The electrician removes this cover to reach a flow meter's terminals, and nothing else may come open with it. Measure from the housing's rear face, outward.

The aluminium housing ends in a spigot: a plain land of 58.8 mm from 0 to 5 mm, a 55.8 mm groove with a 2 mm O-ring from 5 to 8 mm, and an external M58 x 1.5 thread from 8 to 18 mm, with its last 1 mm chamfered. A rating plate, 40 x 24 mm, needs a flat place outside.

The joint must be IP67 and keep flameproof length, 8 mm and 5 turns of thread. It is opened by hand, but only after a tool has released it. Rooms are damp and up to 70 °C. We build 3,000 meters a year with one each.

A plain cup with a fluted outside draws straight from a die, so I cast it in aluminium A380, turn the inside and powder coat it.

The thread engages from 8.5 to 17 mm, which is 8.5 mm and 5.7 turns. The seal bore is 59 mm over the 55.8 mm groove; that leaves 1.6 mm for the 2 mm ring, a squeeze of 20 %. The mouth is wider, 60.4 mm, so it passes over the ring, which stands about 59.8 mm across before it is squeezed. A slope then presses the ring down gently.

Near the mouth, 2.5 mm from the face, an M3 hole goes through the rim. A set screw in it bears on the plain land, so a key is needed before the cover turns.

The back is 3 mm thick and flat for the plate. Its inside lies 3 mm beyond the spigot, which leaves room for the relief where the thread ends. The grip is 65 mm across, with 56 shallow flutes.

The part in CadQuery (millimetres):

```python
"""Rear cover."""

from math import radians, tan
import cadquery as cq

EDGE = 0.5
LEAD_IN, LEAD_IN_L = 1.4, 1.9  # 20 degrees, opening clear of the ring
DRAFT = 1
REAR_M = 58
REAR_SEAL_D = 59
LAND_L = 5
REAR_SPIGOT_L = 18
TAP_L = 7.5
RIM_R = 0.8
FLUTE_R = 2.5
FLUTE_DEPTH = 0.4
COVER_WALL = 3
REAR_RIM_D, REAR_RIM_H, REAR_GRIP_D, REAR_COVER_H, REAR_FLUTES = 66, 5.5, 65, 24, 56
RELIEF_W = 3
LOCK_AT = 2.5


def lean(length, angle=DRAFT):
    return abs(length) * tan(radians(angle))


def grip(rim_d, rim_h, d, height, draft, count):
    """A cover's rounded rim and fluted grip."""
    edge = rim_d - 2 * lean(rim_h - RIM_R, 2)
    body = (
        cq.Workplane("XZ")
        .moveTo(0, 0)
        .lineTo(rim_d / 2, 0)
        .lineTo(edge / 2, rim_h - RIM_R)
        .radiusArc((d / 2, rim_h), -1.2 * RIM_R)
        .lineTo(d / 2 - lean(height - rim_h, draft), height)
        .lineTo(0, height)
        .close()
        .revolve(360, (0, 0, 0), (0, 1, 0))
    )
    flute = (
        cq.Workplane("XY")
        .circle(FLUTE_R)
        .extrude(height - rim_h)
        .rotate((0, 0, 0), (0, 1, 0), -draft)
        .translate((0, 0, rim_h + 1))
        .val()
    )
    flutes = (
        cq.Workplane("XY")
        .polarArray(d / 2 + FLUTE_R - FLUTE_DEPTH, 0, 360, count)
        .eachpoint(lambda loc: flute.moved(loc))
    )
    return body.cut(flutes)


REAR_MOUTH = [(REAR_SEAL_D + LEAD_IN, 0), (REAR_SEAL_D + LEAD_IN, LAND_L + EDGE - LEAD_IN_L), (REAR_SEAL_D, LAND_L + EDGE),
              (REAR_SEAL_D, LAND_L + RELIEF_W), (REAR_M, LAND_L + RELIEF_W + EDGE)]

floor = REAR_COVER_H - COVER_WALL
bore = [
    (0, 0),
    *REAR_MOUTH,
    (REAR_M, REAR_SPIGOT_L - 1),
    (REAR_M + 0.4, REAR_SPIGOT_L - 1),
    (REAR_M + 0.4, REAR_SPIGOT_L - 1 + RELIEF_W),
    (REAR_M - 3, floor - 1),
    (REAR_M - 5, floor),
    (0, floor),
]
inside = (
    cq.Workplane("XZ")
    .polyline([(d / 2, h) for d, h in bore])
    .close()
    .revolve(360, (0, 0, 0), (0, 1, 0))
)
lock_hole = (
    cq.Workplane("XZ", origin=(0, -REAR_RIM_D / 2, LOCK_AT))
    .circle(3 / 2)
    .extrude(-TAP_L)
)

cover = (
    grip(REAR_RIM_D, REAR_RIM_H, REAR_GRIP_D, REAR_COVER_H, 1.5, REAR_FLUTES)
    .cut(inside)
    .cut(lock_hole)
)

result = cover
```
